Driven by a steel worm, this wheel slows a valve actuator's motor by 44:1 and turns a hollow shaft. Let the worm's axis lie at height zero, 35 mm from the wheel's own axis: the worm is single-start, right-handed, of module 1.25 and 15 mm pitch diameter, nitrided, and turns at 112 rpm in grease for half a minute at a time; the shaft is a hexagon, 12.95 mm across flats, from a shoulder at -12.3 mm to its end at 6.7 mm, and three pin heads circle below, between radii of 16 and 29 mm, up to -10.6 mm. The peak torque is 32 Nm; 3,000 are made a year in a shop whose hobber feeds only along the blank's axis, and which has a five-axis mill.

Sliding against hard steel asks for bronze, and CuAl10 is strong enough for the tooth load: 32 Nm at the 27.5 mm pitch radius is 1.2 kN.

Straight helical teeth could be hobbed here, but they would touch the worm at little more than a point. The rim is therefore hollowed to wrap round the worm, and its 44 gaps follow the worm's own form. That shape needs a radial feed, which the hobber lacks, so the teeth are milled on five axes. This is the dear part of the wheel. The rim is 10 mm wide and its teeth are open at both ends for the cutter.

The blank is turned and its 13 mm hexagon broached through. A 26 mm hub fills the shaft's hexagon from shoulder to end, 19 mm, which steadies the wheel against tilting. The hub passes 3 mm inside the pin heads, and the rim starts 5.6 mm above them.

The model, in CadQuery:

```python
"""Worm wheel."""

from math import atan2, cos, degrees, hypot, pi, radians, sin, sqrt, tan
import cadquery as cq

PLANET_W = 12
WORM_M = 1.25
WORM_D = 15
WORM_N = 44
WORM_Z = 73.5
WORM_WHEEL_W = 10
BACKLASH = 0.08
CARRIER_TOP = 48
SUN_HEX = 13
SUN_L = 32
PLAY = 0.2
GEAR_Z = CARRIER_TOP + PLAY


def polar(r, angle):
    return r * cos(radians(angle)), r * sin(radians(angle))


def worm_gap(module, count, d, z):
    """The gap on +x that a right-handed worm of this pitch diameter rolls out of its wheel, at z above the worm's axis."""
    pitch, wheel, slope = d / 2, module * count / 2, tan(radians(20))
    tip, low = sqrt((pitch + 1.25 * module) ** 2 - z ** 2), pitch - 1.3 * module

    def flank(side, v):
        r, out = hypot(v, z), pitch + wheel - v
        along = side * (module * (pi / 2 + BACKLASH) / 2 + (pitch - r) * slope) + module / 2 * atan2(z, v)
        contact = (v - pitch) / (side * slope * v / r + module / 2 * z / r ** 2)
        return polar(hypot(out, contact), degrees(atan2(contact, out) - (contact - along) / wheel))

    left, right = ([flank(side, v) for v in (tip, (tip + low) / 2, low)] for side in (-1, 1))
    root = polar(pitch + wheel - tip, degrees(module / 2 * atan2(z, tip) / wheel))
    return (
        cq.Workplane("XY", origin=(0, 0, z))
        .moveTo(*left[2])
        .threePointArc(left[1], left[0])
        .threePointArc(root, right[0])
        .threePointArc(right[1], right[2])
        .close()
        .val()
    )


def throated(module, count, d, wide):
    """The rim of a worm wheel's blank, which wraps round the worm."""
    rim, throat = module * (count / 2 + 1.3), d / 2 - module
    edge = sqrt(throat ** 2 - (throat - 0.3 * module) ** 2)
    return (
        cq.Workplane("XZ")
        .moveTo(0, -wide / 2)
        .lineTo(rim, -wide / 2)
        .lineTo(rim, -edge)
        .threePointArc((rim - 0.3 * module, 0), (rim, edge))
        .lineTo(rim, wide / 2)
        .lineTo(0, wide / 2)
        .close()
        .revolve(360, (0, 0, 0), (0, 1, 0))
    )


def worm_gaps(module, count, d, wide):
    """The gaps between a worm wheel's teeth, one of which is on +x. They are milled to the shape that a plunged hob leaves"""
    gap = cq.Solid.makeLoft([worm_gap(module, count, d, k * (wide / 4 + 0.05)) for k in range(-2, 3)])
    return [gap.moved(cq.Location((0, 0, 0), (0, 0, 1), (k + 0.5) * 360 / count)) for k in range(count)]


WORM_HUB_D, WORM_HUB_Z = 26, GEAR_Z + PLANET_W + 1 - WORM_Z
WORM_WHEEL_TOP = GEAR_Z + SUN_L - WORM_Z

hub = cq.Workplane("XY", origin=(0, 0, WORM_HUB_Z)).circle(WORM_HUB_D / 2).extrude(WORM_WHEEL_TOP - WORM_HUB_Z)
bore = cq.Workplane("XY").polygon(6, SUN_HEX / cos(pi / 6)).extrude(20, both=True)
blank = throated(WORM_M, WORM_N, WORM_D, WORM_WHEEL_W).union(hub).cut(bore)

result = cq.Workplane(obj=blank.val().cut(*worm_gaps(WORM_M, WORM_N, WORM_D, WORM_WHEEL_W)))
```
